A drone's arm folds down at a hinge. This is the hinge half on the hull side. Datum: the face where the halves meet, on the tube axis; x outward, z up.

- A carbon tube, 40 mm outside, enters from −x. It must be held without drilling.
- The other half has a 10 mm wide tongue on a 6 mm bolt at x = −7, z = −26. Its face is a 45 mm ring with a 12 mm ridge on top.
- The arm folds by 95°. Its end face, 7 mm from the bolt's axis, then rests on this part.
- A latch lever straddles this part with a 12.4 mm gap, on a 5 mm pin at x = −7, z = 32.
- Two 5 mm wires and a 3 mm lead pass through.
- Thrust: 216 N upward at x = 551.
- Outdoors; 900 a year.

Thrust gives 216 N × 0.558 m = 121 N·m about the bolt. The faces press together near the top of the ring, about 48 mm above it, so the bolt pulls with 2.5 kN. On two cheeks of 4.9 mm that is 2,500 / (6 × 9.8) = 43 MPa, easy for 6061.

Ring, keel and ridge run lengthwise, so I extrude them as one section and mill the fork and lugs from it. The fork slot is 10.2 mm wide for the tongue. The ridge is 12 mm wide and fits inside the lever.

The tube goes 56 mm into a 40.05 mm bore and meets a shoulder; beyond it a 34 mm bore passes the wires. A 1.5 mm slit in the keel and two M4 screws pinch the tube, and adhesive backs them up. The fork's underside is cut 5° off level as the stop for the folded arm. It is small, so the arm must be lowered by hand.

When the arm folds, the wires bend down over the rim of the 34 mm bore. A sharp rim can cut their insulation, so the bore is rounded to 1 mm at both ends. The fork slot stops at z = −19, 0.5 mm above the tongue, and leaves a 2 mm floor under the wires; if it broke into the bore, it would add three sharp edges. It is milled 14 mm deep from below, with a 3 mm cutter in the inner corners. The folded tongue comes within 0.1 mm of the cheeks and 0.4 mm of the slot's end wall, so it would jam on the 1.5 mm rounds that this cutter leaves; in both corners the cutter therefore runs on 1 mm into the end wall. The program draws these corners square, without that relief, so the drawing for the shop must call for it. The wires bend over a like rim in the other half, so I ask its designer for the same 1 mm round.

The part in OpenSCAD (millimetres):

```openscad
// Inner sleeve.

$fn = 96;

FOLD = 95;  // the outer arms hang this far under level
TUBE_BORE = 40.05;  // in every pinched sleeve
CABLE_BORE = 34;
CABLE_EDGE = 1;  // rounds the cable bore's ends, over which the wires bend
M4 = 4;
CLEAR_M4 = 4.5;
SLIT = 1.5;  // pinch slits
SAW_D = 50;  // the saw that leaves their run-out
CORNER = 3.5;  // milled inside corners
PROFILE_R = 0.8;  // corners of extruded sections
LEAD = 0.5;  // lead-in chamfers
SLEEVE_D = 45;
KEEL_W = 20;
KEEL_Z = -32.5;
RIDGE_W = 12;
PIVOT = [-7, -26];
PIVOT_D = 6;
FORK_W = 10.2;
FORK_DEPTH = 14.5;
FORK_TOP = -19;  // clears the tongue and leaves a floor under the wires
INNER_L = 73;
INNER_STOP = 17;
INNER_LUG = 27;
PINCH_Z = -27.5;
PINCH_STEP = 15;
PINCH_END = 6.5;
LEVER_PIN = [-7, 32];
LINK_PIN = [5, 32.5];
LUG_R = 5;
PIN_D = 5;

LAND = SLEEVE_D / 2;
INNER_PINCH = [for (k = [0, 1]) [-INNER_L + PINCH_END + k * PINCH_STEP, PINCH_Z]];
SAW_Z = -41.5;  // path of the slitting saw's arbor
INNER_SLIT = [-INNER_L - 30, -INNER_L + INNER_LUG];
eps = 0.01;

function unit(v) = v / norm(v);

// Points of the arc that rounds a corner between its neighbours.
function arc(before, at, after, r) =
    let (
        back = unit(before - at),
        on = unit(after - at),
        half = acos(back * on) / 2,
        centre = at + unit(back + on) * r / sin(half),
        start = at + back * r / tan(half) - centre,
        from = atan2(start.y, start.x),
        sweep = -sign(cross(back, on)) * (180 - 2 * half),
        n = ceil($fn * abs(sweep) / 360)
    )
    [for (i = [0 : n]) centre + r * [cos(from + sweep * i / n), sin(from + sweep * i / n)]];

// A face through corners [x, y, radius].
module outline(corners) {
    n = len(corners);
    xy = [for (c = corners) [c.x, c.y]];
    polygon([
        for (i = [0 : n - 1])
            each corners[i][2] > 0
                ? arc(xy[(i + n - 1) % n], xy[i], xy[(i + 1) % n], corners[i][2])
                : [xy[i]]
    ]);
}

// A hole across the whole part, at [x, z].
module cross_hole(at, d) {
    rotate([90, 0, 0])
        translate(at)
            cylinder(d = d, h = 2 * KEEL_W, center = true);
}

// Holes across a slit lug, at [x, z]: clear from -y to the slit, tapped beyond it.
module pinch(places, width) {
    for (at = places)
        rotate([90, 0, 0])
            translate(at) {
                cylinder(d = CLEAR_M4, h = width / 2 + eps);
                translate([0, 0, -width / 2 - eps])
                    cylinder(d = M4, h = width / 2 + 2 * eps);
            }
}

// What the saw takes on its way along the keel.
module slit(ends) {
    rotate([90, 0, 0])
        linear_extrude(SLIT, center = true)
            hull()
                for (x = ends)
                    translate([x, SAW_Z])
                        circle(d = SAW_D);
}

// The extrusion from which both halves of the hinge are cut.
module sleeve_section() {
    offset(r = -PROFILE_R) offset(delta = PROFILE_R) {
        circle(d = SLEEVE_D);
        translate([-KEEL_W / 2, KEEL_Z - 1.5])
            square([KEEL_W, 1.5 - KEEL_Z]);
        translate([-RIDGE_W / 2, 0])
            square([RIDGE_W, LINK_PIN[1] + LUG_R + 1]);
    }
}

// the folded arm lies on this line
function stop(x) = PIVOT[1] + (PIVOT[0] + (x - PIVOT[0]) * cos(FOLD)) / sin(FOLD);

module inner_sleeve_side() {
    top = LEVER_PIN[1] + LUG_R;
    back = LEVER_PIN[0] - LUG_R * tan(25);
    outline([
        [0, stop(0), 8],
        [0, top, LUG_R],
        [back, top, LUG_R],
        [back - (top - LAND) / tan(50), LAND, CORNER],
        [-INNER_L, LAND, 0],
        [-INNER_L, KEEL_Z, 1.5],
        [INNER_LUG - INNER_L, KEEL_Z, 1.5],
        [INNER_LUG - INNER_L, -LAND, CORNER],
        [-21, -LAND, CORNER],
        [-FORK_DEPTH, stop(-FORK_DEPTH), 2]
    ]);
}

// Tube bore with its lead-in, and cable bore with rounded ends.
module bores() {
    tube_r = TUBE_BORE / 2;
    edge_r = CABLE_BORE / 2 + CABLE_EDGE;
    steps = 24;
    rotate([0, 90, 0])
        rotate_extrude()
            polygon(concat(
                [
                    [0, eps],
                    [0, -INNER_L - eps],
                    [tube_r + LEAD + eps, -INNER_L - eps],
                    [tube_r, -INNER_L + LEAD],
                    [tube_r, -INNER_STOP]
                ],
                [for (i = [steps : -1 : 0]) let (a = 90 * i / steps)
                    [edge_r - CABLE_EDGE * cos(a), -INNER_STOP + CABLE_EDGE - CABLE_EDGE * sin(a)]],
                [for (i = [0 : steps]) let (a = 90 * i / steps)
                    [edge_r - CABLE_EDGE * cos(a), -CABLE_EDGE + CABLE_EDGE * sin(a)]],
                [[edge_r, eps]]
            ));
}

difference() {
    intersection() {
        translate([-INNER_L - 1, 0, 0])
            rotate([90, 0, 90])
                linear_extrude(INNER_L + 2)
                    sleeve_section();
        rotate([90, 0, 0])
            linear_extrude(2 * SLEEVE_D, center = true)
                inner_sleeve_side();
    }
    bores();
    translate([-FORK_DEPTH, -FORK_W / 2, FORK_TOP - 24])
        cube([2 * FORK_DEPTH, FORK_W, 24]);
    cross_hole(PIVOT, PIVOT_D);
    cross_hole(LEVER_PIN, PIN_D);
    slit(INNER_SLIT);
    pinch(INNER_PINCH, KEEL_W);
}
```
